People on the shop floor must be able to read a drone's status from across the hall. One lamp inside lights a 3 mm light pipe, and this piece spreads that light over the drone's nose.

From the body's centre at floor level (x forward, z up, mm), it covers x 24.5 to 38 and y ±17. The roof beneath falls forward at 24 degrees from x 24, z 92. At each side it turns down into a facet through (31, ±22, 78), which faces 58 degrees outward from straight ahead and 45 degrees upward, with 6 mm rounding between them. The light pipe ends at (32.5, -5, 86.8), inside a 3.2 mm hole in the roof. The roof has two round wells at (31.25, ±11), 6.2 across with floors at z 85.2, and holes below them for 2 mm screws. Under the cover the roof is sunk by 0.1 mm, over an outline 0.2 mm larger all round.

It may stand up to 1.5 mm above the roof. It gets knocked now and then. 2,000 a year.

The cover has to pass light, hide the bright spot over the pipe and survive knocks. Opal polycarbonate can do all three, though it hides the spot only if the light has room to spread beneath it. Injection moulding gives it the roof's bent shape.

It is a 1 mm plate that follows the roof's facets and stands 0.9 mm proud. With the pipe ending 1.3 mm below it, inside a hole in the roof it rests on, the light would show as a spot some 5 mm across on a plate 34 mm wide.

So the roof's designer is asked for a pocket under the plate, x 27 to 36 and y ±6.75, with its floor at z 78 and walls 1.1 mm thick, and for a pipe 8.8 mm shorter that ends in that floor. This gives the light 10 mm to spread. The pipe comes up at one end of the pocket. The far end, 11.75 mm to the side, gets straight from the pipe nearly a fifth of the light that falls right above it; with only 6 mm to spread it would get a twentieth. The roof's pale plastic evens it out further. The glow is then 13.5 mm wide, three quarters of the facet that faces forward, but the plate's ends, over the screws, stay dim. The roof's boss round the pipe ends at z 81.5, above the new floor, so it must reach down to z 72.5 to hold the pipe over 5.5 mm, about as now. That still clears the battery, whose top is at z 70.5.

The plate bridges the pocket's 9 mm, where polycarbonate gives under a knock rather than cracks. Its nearest edge is 2 mm from the pocket, and a faint glow there does no harm.

Two round plugs, 6 mm across, drop into the roof's wells with 0.2 mm of play. They locate the plate, so its outline needn't fit tightly against anything. Each plug is hollow from above and takes a screw head on a 1 mm floor. The corners are rounded, 4 mm at the rear and 9 mm at the front.

The part in FreeCAD (millimetres):

```python
"""Lamp cover. The opal plate across the nose, lit from below by the light pipe."""

import math
import FreeCAD as App
import Part
from FreeCAD import Vector

SIDES = (1, -1)
DRAFT = 1
CLEAR_D = 2.3
WELL_D = 4.4
SEAM_Z = 45
CROWN_Z = 92
CANOPY_R = 6
BEAM, CORNER, NOSE_X, TAIL_X, TAIL_LEAN = 47, 36, 51.5, -48, 13
TAIL = ((TAIL_X, 0, SEAM_Z), 180, TAIL_LEAN)
FLANKS = [((0, -BEAM, SEAM_Z), -96, 22), ((0, -BEAM, SEAM_Z), -83, 22), ((CORNER, -CORNER, SEAM_Z), -45, 8),
          ((-CORNER, -CORNER, SEAM_Z), -135, 8), ((NOSE_X, 0, SEAM_Z), 0, 12), TAIL]
ROOF = [((0, -40, 63), -96, 42), ((0, -40, 63), -83, 42), ((35, -26, 70), -38, 24), ((31, -22, 78), -58, 45),
        ((24, 0, CROWN_Z), 0, 66), ((0, 0, CROWN_Z), 0, 90), ((-39, 0, 80), 180, 48)]
LAMP_FROM, LAMP_TO, LAMP_HALF, LAMP_RADII, LAMP_T, LAMP_RECESS, LAMP_PLAY = 24.5, 38, 17, (4, 9), 1, 0.1, 0.2
LAMP_SCREWS = [Vector((LAMP_FROM + LAMP_TO) / 2, s * 11, 0) for s in SIDES]
LAMP_SEAT_Z, LAMP_WELL_D, LAMP_BOSS_Z = 85.2, 6.2, 80


def facet_plane(point, heading, lean, side=1, inset=0):
    """The plane of a facet, its normal outward; side -1 gives the mirrored one."""
    h, v = math.radians(heading * side), math.radians(lean)
    normal = Vector(math.cos(h) * math.cos(v), math.sin(h) * math.cos(v), math.sin(v))
    origin = Vector(point[0], point[1] * side, point[2]) - normal * inset
    return App.Placement(origin, App.Rotation(Vector(0, 0, 1), normal))


def faceted(facets, radius, inset=0):
    """What lies behind all the facets, less inset, with its edges rounded."""
    block = Part.makeBox(160, 160, 120, Vector(-80, -80, 0))
    for point, heading, lean in facets:
        for side in SIDES if heading % 180 else SIDES[:1]:
            outside = Part.makeBox(400, 400, 400, Vector(-200, -200, 0))
            outside.Placement = facet_plane(point, heading, lean, side, radius)
            block = block.cut(outside)
    return block.Solids[0].makeOffsetShape(radius - inset, 1e-4, inter=True, join=0)


def post(d, z0, z1, draft=DRAFT):
    """A round boss or core pin that is d across at its free end z1 and widens toward its root z0."""
    root = d / 2 + abs(z1 - z0) * math.tan(math.radians(draft))
    return Part.makeCone(root, d / 2, abs(z1 - z0), Vector(0, 0, z0), Vector(0, 0, z1 - z0))


def pin(d, z0, z1):
    """A straight core pin for a screw's hole."""
    return Part.makeCylinder(d / 2, z1 - z0, Vector(0, 0, z0))


def lamp_skin(inset):
    """What lies within the lamp cover's outline and above a surface that is inset from the roof."""
    skin = Part.makeBox(LAMP_TO - LAMP_FROM, 2 * LAMP_HALF, CROWN_Z + 2 - LAMP_BOSS_Z,
                        Vector(LAMP_FROM, -LAMP_HALF, LAMP_BOSS_Z))
    for x, radius in zip((LAMP_FROM, LAMP_TO), LAMP_RADII):
        corners = [e for e in skin.Edges
                   if e.BoundBox.ZLength > 1 and abs(e.CenterOfMass.x - x) < 1e-3]
        skin = skin.makeFillet(radius, corners)
    return skin.cut(faceted(FLANKS + ROOF, CANOPY_R, inset))


cover = lamp_skin(LAMP_RECESS)
for screw in LAMP_SCREWS:
    cover = cover.fuse(post(LAMP_WELL_D - LAMP_PLAY, CROWN_Z, LAMP_SEAT_Z).translated(screw))
cover = cover.common(faceted(FLANKS + ROOF, CANOPY_R, LAMP_RECESS - LAMP_T))
for screw in LAMP_SCREWS:
    cover = cover.cut(post(WELL_D - 0.3, CROWN_Z + 1, LAMP_SEAT_Z + LAMP_T).translated(screw))
    cover = cover.cut(pin(CLEAR_D, LAMP_SEAT_Z, CROWN_Z).translated(screw))

result = cover.removeSplitter()
Part.show(result)
```
